The operator of a vacuum pump sets the vacuum with this part, by hand and without tools. z = 0 is the inner end of its brass core, outward positive.

- Core: 12 mm hexagon, 16 long, with a 10 mm neck from z = 6 to 9 and a 5.9 mm bore right through. After moulding it is pressed on the regulator's knurled spindle, so the bore must stay free of plastic. Its inner end is the travel stop and must stand free.
- Travel from the position described: 5 mm inward, 2.5 mm outward, on a screw thread.
- Regulator body behind: 28 mm hexagon, 32.3 over its corners, face at z = −5. The part must pass over it.
- Pump cover: 46 mm round hole, outer face at z = −1.7, bowed back to −2.2 at the hole's sides. The gap into the pump must stay narrow at any setting.
- Torque: up to 1 N·m with the fingers.
- Warm air from the pump blows past.
- Make 4,000 a year.

PA6 stands the warm air and years of handling, and it can be moulded straight round the brass core. The plastic fills the core's neck and holds it without glue.

The diameter of 44 mm leaves 1 mm all round in the cover's hole. The grip is a cone that narrows to 37.5 mm. At about 40 mm diameter, 1 N·m takes 50 N at the fingers, so the cone has 96 flutes, 0.4 mm deep, against slipping.

A skirt reaches 5 mm behind the core's end. With the knob fully out, its rim is still 0.3 to 0.8 mm below the cover's bowed outer face, so the gap round it stays about 1 mm wide. Inside it is 39 mm wide and passes over the regulator's corners when the knob is screwed in.

The knob is hollow, with walls near 2.5 mm round the outside, at the end and on the core's flats, so it cools evenly and does not sink. The hub starts 1 mm above the core's end, which leaves the brass free to act as the stop.

CAD program (FreeCAD, mm):

```python
"""Knob."""

import math

import FreeCAD as App
import Part
from FreeCAD import Vector

WALL = 2.5
KNOB_D = 44
KNOB_TIP_D = 37.5
KNOB_H = 18.5
KNOB_CONE = 11
KNOB_SKIRT = 5
FLUTES = 96
INSERT_HEX, INSERT_L, INSERT_BORE, INSERT_NECK, INSERT_GROOVE, INSERT_FOOT = 12, KNOB_H - WALL, 5.9, 10, 3, 6


def polar(r, angle, z=0):
    return Vector(r * math.cos(math.radians(angle)), r * math.sin(math.radians(angle)), z)


def polygon(points):
    return Part.makePolygon(points + points[:1])


def turned(*profile):
    """A solid of revolution about z, from (radius, z) corners."""
    face = Part.Face(polygon([Vector(x, 0, z) for x, z in profile]))
    return face.revolve(Vector(0, 0, 0), Vector(0, 0, 1), 360)


def ring(bore, outside, height):
    return Part.makeCylinder(outside / 2, height).cut(Part.makeCylinder(bore / 2, height))


def star(r, depth, points, z):
    return [polar(r - depth * (k % 2), 180 * k / points, z) for k in range(2 * points)]


def make_knob_insert():
    # pressed on the spindle's knurl; its foot is the inward stop
    corner_r = INSERT_HEX / 2 / math.cos(math.radians(30))
    hexagon = Part.Face(polygon([polar(corner_r, 60 * k) for k in range(6)]))
    body = hexagon.extrude(Vector(0, 0, INSERT_L))
    body = body.cut(Part.makeCylinder(INSERT_BORE / 2, INSERT_L))
    groove = ring(INSERT_NECK, 2 * INSERT_HEX, INSERT_GROOVE)
    return body.cut(groove.translated(Vector(0, 0, INSERT_FOOT)))


r, tip, waist, hub = KNOB_D / 2, KNOB_TIP_D / 2, KNOB_H - KNOB_CONE, INSERT_HEX / 2 + WALL
sections = [polygon(star(radius, 0.4, FLUTES, z)) for z, radius in ((waist, r - 0.3), (KNOB_H, tip))]
knob = Part.makeLoft(sections, True, True)
knob = knob.fuse(turned((0, -KNOB_SKIRT), (r, -KNOB_SKIRT), (r - 0.2, waist), (0, waist)))
knob = knob.cut(turned(
    (0, -KNOB_SKIRT),
    (r - WALL, -KNOB_SKIRT),
    (r - WALL - 0.3, waist),
    (tip - WALL + 0.4, KNOB_H - WALL),
    (hub + 0.3, KNOB_H - WALL),
    (hub, 1),
    (0, 1),
))
knob = knob.cut(Part.makeCylinder(INSERT_NECK / 2 - 1, INSERT_L))
knob = knob.cut(make_knob_insert())

result = knob.removeSplitter()
Part.show(result)
```
